- This is the outer leg of a fork in which a panel lifter's beam tilts. It also carries the inner trunnion of an air cylinder.
- Datum: the tilt axis; x to the operator, z up.
- Tilt pin: 19.7 mm, to run freely through welded holes of 20 mm, on the datum, up to 4.0 kN on this leg.
- Trunnion at x = 111.4, z = 90.6: a flanged bush, 26 mm outside, 12 mm long behind its flange, loaded with 1.76 kN.
- Crossbar: a 50 x 40 mm tube centred at x = 17.4, z = 90.6, to which the leg is welded.
- Stop block between the fork's legs: x = 59.5 to 83.5, z = ±7.5, welded to this leg.
- The pin's keeper is held by two M6 screws at (24.0, -5.4) and (11.3, 21.8).
- The beam's face sweeps past 24 mm from the datum, from behind it to below it. Upright, the beam ends 8 mm above the datum, with its corners rounded to 5 mm.
- Nothing can be bored after welding. 120 a year.

All the interfaces lie in one plane, so a flat plate does the job: S355, 12 mm, laser-cut. The thickness equals the bush's length behind its flange, so the bush is supported all the way.

Around the tilt pin the outline has a 20 mm radius, which leaves 4 mm to the passing beam. Just above, the edge slants back, and the upright beam's top corner comes within about 2 mm of it. An arm runs forward to the trunnion and ends in a 25 mm radius. That leaves 12 mm of steel round the 26 mm seat, and 1,760 N over 2 x 12 x 12 mm² is only 6 N/mm².

The plate fits under the crossbar and up its front, so welds on two faces share the load. Its nose runs 6.5 mm past the stop block to leave room for that weld.

The pin hole, the trunnion seat and the M6 threads are finished in the loose plate. Bars through the holes then hold it in line during welding. Both large holes have 0.5 mm lead-ins.

CAD program (CadQuery, mm):

```python
"""Pivot cheek. The outer leg of a tilt fork, which also carries a cylinder's inner trunnion.

Drawn lying flat: y here is the brief's z, and the thickness runs along z. The tilt axis is at x = 65.6, y = 74.4.
"""

import math
import cadquery as cq

LEAN = 17  # the panel leans so far from upright
THIN = 6
PLATE = 12
M6 = (6, 1)
MOUNT_N = 9.5
SADDLE_T = 5
TUBE = 40
BACK_N = MOUNT_N + THIN + SADDLE_T
FRONT_N = BACK_N + TUBE
PIVOT_N, PIVOT_U = FRONT_N + 24, 52
PIN_D = 20
PIN_SEAT = 26
LEAD_IN = 0.5
FORK_R, FORK_BACK, FORK_NOSE = 20, 27, 90
KEEPER_PITCH = 30
KEEPER_BITE = 4
KEEPER_TURN = 25
KEEPER_AT = PIN_D / 2 - KEEPER_BITE + 13.5
TRUNNION_X = 177
TRUNNION_Z = 165
BAR_X = 83
BAR_W = 50
BAR_H = 40
BAR_R = 5
BAR_FRONT, BAR_TOP = BAR_X + BAR_W / 2, TRUNNION_Z + BAR_H / 2
CHEEK_R = 25


def leaned(n, u, lean=LEAN):
    """x and z of a point of the beam."""
    c, s = math.cos(math.radians(lean)), math.sin(math.radians(lean))
    return n * c - u * s, n * s + u * c


def tangent(point, centre, radius, side):
    """Where a line from point touches a circle, passing it on the left (1) or on the right (-1)."""
    turn = math.atan2(point[1] - centre[1], point[0] - centre[0]) - side * math.acos(radius / math.dist(point, centre))
    return centre[0] + radius * math.cos(turn), centre[1] + radius * math.sin(turn)


PIVOT = leaned(PIVOT_N, PIVOT_U)
TRUNNION = (TRUNNION_X, TRUNNION_Z)
KEEPER_SCREWS = [(PIVOT[0] + x, PIVOT[1] + z) for x, z in (leaned(KEEPER_AT, side * KEEPER_PITCH / 2, KEEPER_TURN) for side in (-1, 1))]


def fork_outline(*front):
    """A cheek of the tilt fork: under the crossbar, up its front, round the trunnion, through the given corners and round the pivot."""
    heel, low = (BAR_X - BAR_W / 2 + BAR_R, BAR_TOP - BAR_H), PIVOT[1] - FORK_R + 4
    toe, back = (PIVOT[0] + FORK_NOSE, low), (PIVOT[0] - FORK_BACK, PIVOT[1] + FORK_R)
    start = tangent(toe, PIVOT, FORK_R, 1)
    diagonal = FORK_R * math.sqrt(0.5)
    return (
        cq.Workplane("XY")
        .polyline([start, toe, *front])
        .threePointArc((TRUNNION_X + CHEEK_R, TRUNNION_Z), (TRUNNION_X, TRUNNION_Z + CHEEK_R))
        .lineTo(BAR_FRONT + 10, TRUNNION_Z + CHEEK_R)
        .lineTo(BAR_FRONT, BAR_TOP - BAR_R)
        .lineTo(BAR_FRONT, heel[1])
        .lineTo(*heel)
        .lineTo(back[0], heel[1] - 6)
        .lineTo(*back)
        .lineTo(*tangent(back, PIVOT, FORK_R, -1))
        .threePointArc((PIVOT[0] - diagonal, PIVOT[1] - diagonal), start)
        .close()
    )


throat = (PIVOT[0] + FORK_NOSE, PIVOT[1] + 30)
cheek = fork_outline(throat, tangent(throat, TRUNNION, CHEEK_R, -1)).extrude(PLATE)
holes = (
    cq.Workplane("XY")
    .pushPoints([PIVOT]).circle(PIN_D / 2).extrude(PLATE)
    .union(cq.Workplane("XY").pushPoints([TRUNNION]).circle(PIN_SEAT / 2).extrude(PLATE))
    .union(cq.Workplane("XY").pushPoints(KEEPER_SCREWS).circle(M6[0] / 2).extrude(PLATE))
)
cheek = (
    cheek.cut(holes)
    .edges("%CIRCLE")
    .filter(lambda edge: round(2 * edge.radius(), 2) in (PIN_SEAT, PIN_D))
    .chamfer(LEAD_IN)
)

result = cheek
```
